A camera dome in a sunny greenhouse turns above a fixed body, and its bowl must get rid of heat. This part turns with the bowl, takes up its heat and covers the joint.

- Datum: the bowl's flat underside, 86.8 mm across, with three M3 threads 5 deep, evenly spaced on a 76 mm circle. From there the bowl rises as a sphere of 79 mm radius, whose centre lies 66 above.
- The fixed lid lies 3 mm below the datum. It is 160 across, with a step 62 across that rises 2 mm. Nothing may touch it.
- Pass at least 0.4 W/K across the gap to lid and body, and more to the air.
- Water that runs down the dome must drain outward of the step.
- The clear bubble dips to 13.8 mm above the datum and must stay uncovered.
- It comes off from below. Ten a year.

Heat crosses still air best through a wide, thin gap. The skirt's foot is a flat plate 162 mm across with a 66 mm hole, 1 mm above the lid. That gives 0.026 / 0.001 x 0.0172 m² = 0.45 W/K.

The plate is 2 mm thick and lies metal to metal on the bowl's underside. Three countersunk M3 from below hold it there, their heads flush so that they clear the lid.

From the foot a wall rises in a hollow curve to 13 mm above the datum, just under the bubble. It adds surface to the air and is 5 mm thick at the top, so heat reaches it. Its inside, 115.6 mm across, closes to within about 0.1 mm of the bowl. Water that gets past leaves by three 4 mm holes on a 104 mm circle, well outside the step.

It is turned from 6061 and anodised black, which radiates better than bare metal.

The part in OpenSCAD (millimetres):

```openscad
// Skirt. It turns with the dome, and is its heat sink: to the air above, and across the narrow gap below to the lid and the body. The datum, the bowl's underside, lies at z = 279.

$fn = 96;

CLEAR = 3.4;  // clearance hole of an M3 screw
SUNK_HEAD = 2.24;  // ISO 10642: head over thread
BODY_TOP = 276;
SKIRT_TOP = 292;
SKIRT_D = 162;
SKIRT_NECK = 126;
SKIRT_COVE = 35;
SKIRT_GAP = 1;
SKIRT_BORE = 66;
SKIRT_WELL = 115.6;
SKIRT_SCREW = 3;
SKIRT_SCREW_R = 38;
SKIRT_DRAIN_R = 52;
SKIRT_DRAIN = 4;
BOWL_Z = 279;
SKIRT_FOOT = BODY_TOP + SKIRT_GAP;
eps = 0.01;

// Places its children evenly round a circle.
module ring(radius, count, start = 0) {
    for (k = [0 : count - 1])
        rotate([0, 0, start + 360 * k / count])
            translate([radius, 0, 0])
                children();
}

module rod(d, z0, z1) {
    translate([0, 0, z0])
        cylinder(d = d, h = z1 - z0);
}

// A through hole from z0 to z1, sunk from below.
module countersunk(size, clear, z0, z1) {
    head = SUNK_HEAD * size;
    sink = (head - clear) / 2;
    rod(clear, z0 - eps, z1 + eps);
    translate([0, 0, z0 - eps])
        cylinder(r1 = head / 2 + eps, r2 = clear / 2, h = sink + eps);
}

// Points between a and b on a clockwise arc.
function arc(a, b, r, steps = 24) =
    let (
        d = b - a,
        chord = norm(d),
        c = (a + b) / 2 + [d[1], -d[0]] / chord * sqrt(r * r - chord * chord / 4),
        start = atan2(a[1] - c[1], a[0] - c[0]),
        sweep = 2 * asin(chord / 2 / r)
    )
    [for (k = [1 : steps - 1])
        let (t = start - sweep * k / steps)
        c + r * [cos(t), sin(t)]];

// Half section, as (radius, z).
RIM = [SKIRT_D / 2, SKIRT_FOOT + 1.5];
NECK = [SKIRT_NECK / 2, SKIRT_TOP];
SKIRT_SECTION = concat(
    [[SKIRT_BORE / 2, SKIRT_FOOT], [SKIRT_D / 2, SKIRT_FOOT], RIM],
    arc(RIM, NECK, SKIRT_COVE),
    [
        NECK,
        [SKIRT_WELL / 2 + 1, SKIRT_TOP],
        [SKIRT_WELL / 2, SKIRT_TOP - 1],
        [SKIRT_WELL / 2, BOWL_Z],
        [SKIRT_BORE / 2, BOWL_Z]
    ]
);

module skirt() {
    difference() {
        rotate_extrude($fn = 360)
            polygon(SKIRT_SECTION);
        ring(SKIRT_SCREW_R, 3, 60)
            countersunk(SKIRT_SCREW, CLEAR, SKIRT_FOOT, BOWL_Z);
        ring(SKIRT_DRAIN_R, 3)
            rod(SKIRT_DRAIN, SKIRT_FOOT - eps, BOWL_Z + eps);
    }
}

skirt();
```
